- Closes an opening in the top of a small aircraft's left wing, above a servo, and lets the servo's arm swing past.
- Datum: centre of the opening, which is 21.5 mm spanwise by 21 mm fore and aft.
- The wing skin is 0.8 mm nylon, curved fore and aft.
- The arm is 4.4 mm thick. Its shaft lies 17.8 mm outboard of the datum, 0.5 mm aft and about 10 mm below the skin. The arm's plane is turned 12°, so that its forward end is further outboard.
- The skin has a 5.6 mm slot for the arm, from 8.5 mm aft to 14.5 mm forward of the shaft. That slot must stay free.
- Suction at 20 m/s is below 0.3 N; handling is worse.
- The servo is serviced from below, so this need not open.
- Full sun, dust. 60 a year.

Since nobody has to open it, the cover is bonded, which avoids screws in a thin skin. PA12 expands with the nylon wing, and sintering follows the wing's curve at no extra cost.

The plate is 28.5 x 25 mm and overlaps the opening by 2 mm on three sides and 5 mm outboard, so there is a land for glue. It stands 1.4 mm above the skin. Its border is bevelled over 2 mm, so the step is softer to the air and to hands.

A spigot underneath enters the opening with 0.3 mm of clearance and places the cover while the glue sets. The outboard edge is notched along the arm's slot, at the same 12° angle. The arm clears the notch by 0.6 mm with the spigot centred. The spigot's play could take 0.36 mm of that and bring the cover over the slot, and play forward would bring it over the slot's aft end. So the cover is pushed inboard and aft, until the spigot touches the opening's inboard and aft edges, and held there while the glue sets.

The model, in CadQuery:

```python
"""Left servo cover, where it sits on the aircraft: x to the right from the centreline, y forward, z up.

The centre of the opening, on the outside of the skin, lies at x = -271.25, y = 117.5, z = 57.4.
The cover is drawn for the right wing, and mirrored at the end.
"""

import math
import cadquery as cq

CHORD_Z = 34  # the plane through the wing's leading and trailing edges
JOINT_X, TIP_X = 139, 498
ROOT_LE, ROOT_TE, TIP_LE, TIP_TE = 348, -18, 52, -95
WING_TOP = [(0, 0), (0.15, 12.8), (0.3, 24.3), (0.45, 32.5), (0.6, 32.5), (0.75, 23.5), (0.9, 9), (1, 0)]
TIP_DEPTH = 0.35
SKIN = 0.8
BOND = 0.1
EDGE = SKIN + BOND / 2  # half the trailing edge
SERVO_AT = (289, 117, 47)
POST = 4.4
COVER_X, COVER_Y, COVER_BEVEL, ARM_SLOT = (258.5, 287), (105, 130), (2, 0.6), (-8.5, 14.5)  # the slot that the arm swings in


def smooth(rows):
    """The cubic spline through rows (u, v)."""
    u, v = zip(*rows)
    h = [b - a for a, b in zip(u, u[1:])]
    d = [(b - a) / w for a, b, w in zip(v, v[1:], h)]
    system = [(0, 2, 1, 3 * d[0])]
    system += [(h[i], 2 * (h[i - 1] + h[i]), h[i - 1], 3 * (h[i] * d[i - 1] + h[i - 1] * d[i])) for i in range(1, len(h))]
    system += [(1, 2, 0, 3 * d[-1])]
    upper, slope = [0], [0]
    for a, b, c, r in system:
        pivot = b - a * upper[-1]
        upper, slope = upper + [c / pivot], slope + [(r - a * slope[-1]) / pivot]
    for i in range(len(u) - 1, 0, -1):
        slope[i] -= upper[i] * slope[i + 1]

    def value(at):
        i = min(max(sum(k <= at for k in u) - 1, 0), len(h) - 1)
        t = (at - u[i]) / h[i]
        return (1 - t) ** 2 * ((1 + 2 * t) * v[i] + t * h[i] * slope[i + 1]) + t * t * ((3 - 2 * t) * v[i + 1] + (t - 1) * h[i] * slope[i + 2])
    return value


PANEL_SPAN = TIP_X - JOINT_X
LE_SLOPE, TE_SLOPE = (TIP_LE - ROOT_LE) / PANEL_SPAN, (TIP_TE - ROOT_TE) / PANEL_SPAN
wing_top = smooth(WING_TOP)


def wing(x, s):
    """A point on the upper outside of the wing panel."""
    out = x - JOINT_X
    le, te = ROOT_LE + LE_SLOPE * out, ROOT_TE + TE_SLOPE * out
    y = le + (te - le) * s * s
    return cq.Vector(x, y, CHORD_Z + (1 + (TIP_DEPTH - 1) * out / PANEL_SPAN) * wing_top(s) + EDGE * s * s)


def normal(x, s, step=1e-4):
    along = wing(x, s + step) - wing(x, s - step)
    across = wing(x + step, s) - wing(x, s)
    return along.cross(across).normalized()


def under(x, s, depth):
    """The point of the section at x that lies depth under the outside."""
    out = normal(x, s)
    way = cq.Vector(0, out.y, out.z)
    return wing(x, s) - way * (depth / way.Length ** 2)


def station(x, y):
    front, back = wing(x, 0).y, wing(x, 1).y
    return math.sqrt(min(max((front - y) / (front - back), 0), 1))


def height(x, y, depth):
    """The z at which the plumb line through x, y lies depth under the outside."""
    aim = y
    for _ in range(4):
        point = under(x, station(x, aim), depth)
        aim += y - point.y
    return point.z


def section(x, depth, stations):
    return cq.Edge.makeSpline([under(x, s, depth) for s in stations], parameters=stations)


def between(first, last, count):
    return [first + (last - first) * k / count for k in range(count + 1)]


def patch(outer, inner):
    """The sheet between two depths under the outside, lofted across the cover."""
    stations = between(0.54, 0.76, 8)
    wires = []
    for x in (COVER_X[0] - 5, COVER_X[1] + 5):
        a, b = section(x, outer, stations), section(x, inner, stations)
        wires.append(cq.Wire.assembleEdges([
            a,
            cq.Edge.makeLine(a.endPoint(), b.endPoint()),
            b,
            cq.Edge.makeLine(b.startPoint(), a.startPoint()),
        ]))
    return cq.Workplane(obj=cq.Solid.makeLoft(wires, True))


OUTBOARD = cq.Vector(1, TE_SLOPE, 0).normalized()  # the servo's shaft is parallel to the trailing edge
SERVO = cq.Plane(SERVO_AT, OUTBOARD, (0, 0, 1))


def block(plane, u0, u1, v0, v1, radius, length):
    return (
        cq.Workplane(plane)
        .center((u0 + u1) / 2, (v0 + v1) / 2)
        .rect(u1 - u0, v1 - v0)
        .extrude(length)
        .edges("|Z")
        .fillet(radius)
    )


def servo_cover():
    """A raised plate with a bevelled border."""
    (inset, rise), (x0, x1), (y0, y1) = COVER_BEVEL, COVER_X, COVER_Y

    def outline(inset, depth):
        corners = [(x0 + inset, y0 + inset), (x1 - inset, y0 + inset), (x1 - inset, y1 - inset), (x0 + inset, y1 - inset)]
        return cq.Wire.makePolygon([cq.Vector(x, y, height(x, y, depth)) for x, y in corners], close=True)

    spigot = block("XY", x0 + 2.3, x1 - 5.3, y0 + 2.3, y1 - 2.3, 1, 80).intersect(patch(-0.4, SKIN))
    arm_slot = block(SERVO, -POST / 2 - 0.6, POST / 2 + 0.6, *ARM_SLOT, 1, 30)
    plate = cq.Solid.makeLoft([outline(0, 2), outline(0, -SKIN), outline(2 * inset, -SKIN - 2 * rise)], True)
    return (
        cq.Workplane(obj=plate)
        .intersect(patch(-SKIN - rise, -BOND / 2))
        .union(spigot)
        .cut(arm_slot)
    )


result = servo_cover().mirror("YZ")
```
